- What it does: holds the plug and air outlets for a robot's gripper in front of the wrist.
- Datum: the wrist's middle plane, and the height of its pivot.
- Mounting pad: a vertical face, from 95 to 122 mm right of the plane and from 90 to 220 mm up. It has two M8 threads 106 mm to the right, at 110 and 200 mm.
- Electrical connector: on the plane, 185 mm up. It needs a hole for its 20 mm neck and two M6 screws, 32 mm to each side.
- Two air fittings with M16 x 1.5 threads: 28 mm to the left, at 75 and 125 mm.
- Cables behind the connector need a place for a tie, on the left.
- Load: a 100 N pull at the fittings, forwards or back.
- Dusty, indoors. Yearly need: 300.

All interfaces lie in one vertical plane, so a flat sheet carries them, fixed at its right edge. Mild steel 4.76 mm thick is laser-cut with its clearance holes, bent once, and then threaded for the air fittings. No tooling is needed for 300 a year.

The sheet is 234 mm long and 195 mm high. A 100 N pull acts 123 mm from the pad's edge. The pad holds only 130 mm of the sheet's height, so the stress there is 12,300 / (130 × 4.76² / 6) = 25 MPa.

The thickness also serves the air fittings. They screw straight into the sheet with three turns of thread, which saves loose nuts behind it.

The left edge is folded back by 36 mm, which stiffens the free end. From that fold a tab, 60 mm wide and 30 mm long, reaches further back to take the cable tie. From a plain tab a tie can slip off the free end, so each of the two 30 mm edges has a notch halfway along, 6 mm wide and 4 mm deep, in which the tie lies. The connector's neck gets a 24 mm hole. Paint keeps off rust.

The model, in CadQuery:

```python
"""Tool bracket. x runs to the right from its left edge, y up, and z back from its front face; the origin is 112 mm left of the wrist's middle plane and 142.5 mm above the pivot."""

import cadquery as cq

BRACKET_SCREWS = (110, 200)
PLATE = 4.76
TOOL_BRACKET, TOOL_SOCKET, TOOL_AIR = (-122, 112, 45, 240), (0, 185), [(28, 125), (28, 75)]  # y0, y1, z0, z1; the others y, z


def angled(length, height, width, thickness):
    """Sheet bent once, its heel on the y axis: one leg lies along +x, the other rises along +z."""
    bend = 2 * thickness
    return (
        cq.Workplane("XZ")
        .moveTo(bend, 0)
        .lineTo(length, 0)
        .lineTo(length, thickness)
        .lineTo(bend, thickness)
        .tangentArcPoint((thickness, bend), relative=False)
        .lineTo(thickness, height)
        .lineTo(0, height)
        .lineTo(0, bend)
        .tangentArcPoint((bend, 0), relative=False)
        .close()
        .extrude(width / 2, both=True)
    )


def pierced(part, holes, thickness):
    for x, y, d in holes:
        part = part.cut(cq.Workplane("XY").center(x, y).circle(d / 2).extrude(thickness + 1))
    return part


def on_bracket(y, z):
    """From the wrist's y and z to the tool bracket's own x and y."""
    return TOOL_BRACKET[1] - y, z - (TOOL_BRACKET[2] + TOOL_BRACKET[3]) / 2


TOOL_BRACKET_SIZE = (TOOL_BRACKET[1] - TOOL_BRACKET[0], 36, TOOL_BRACKET[3] - TOOL_BRACKET[2], PLATE)
TOOL_BRACKET_TAB = (20, 60, 30)  # on its bent edge, for a cable tie: where it begins, width, length
TAB_NOTCH = (6, 4)  # halfway along both side edges of the tab, to keep the tie on: width, depth
TOOL_BRACKET_HOLES = [(*on_bracket(-106, z), 9) for z in BRACKET_SCREWS]
TOOL_BRACKET_THREADS = [(*on_bracket(*p), 16) for p in TOOL_AIR]
JUNCTION_SCREWS = [on_bracket(TOOL_SOCKET[0] + y, TOOL_SOCKET[1]) for y in (-32, 32)]
TOOL_BRACKET_HOLES += [(*p, 6.6) for p in JUNCTION_SCREWS] + [(*on_bracket(*TOOL_SOCKET), 24)]

y, width, length = TOOL_BRACKET_TAB
middle = TOOL_BRACKET_SIZE[1] + length / 2
tab = cq.Workplane("XY", origin=(0, y, TOOL_BRACKET_SIZE[1])).box(PLATE, width, length, centered=False)
notches = (
    cq.Workplane("XY", origin=(0, 0, middle))
    .pushPoints([(0, y), (0, y + width)])
    .box(3 * PLATE, 2 * TAB_NOTCH[1], TAB_NOTCH[0])
)
bracket = angled(*TOOL_BRACKET_SIZE).union(tab).cut(notches)

result = pierced(bracket, TOOL_BRACKET_HOLES + TOOL_BRACKET_THREADS, PLATE)
```
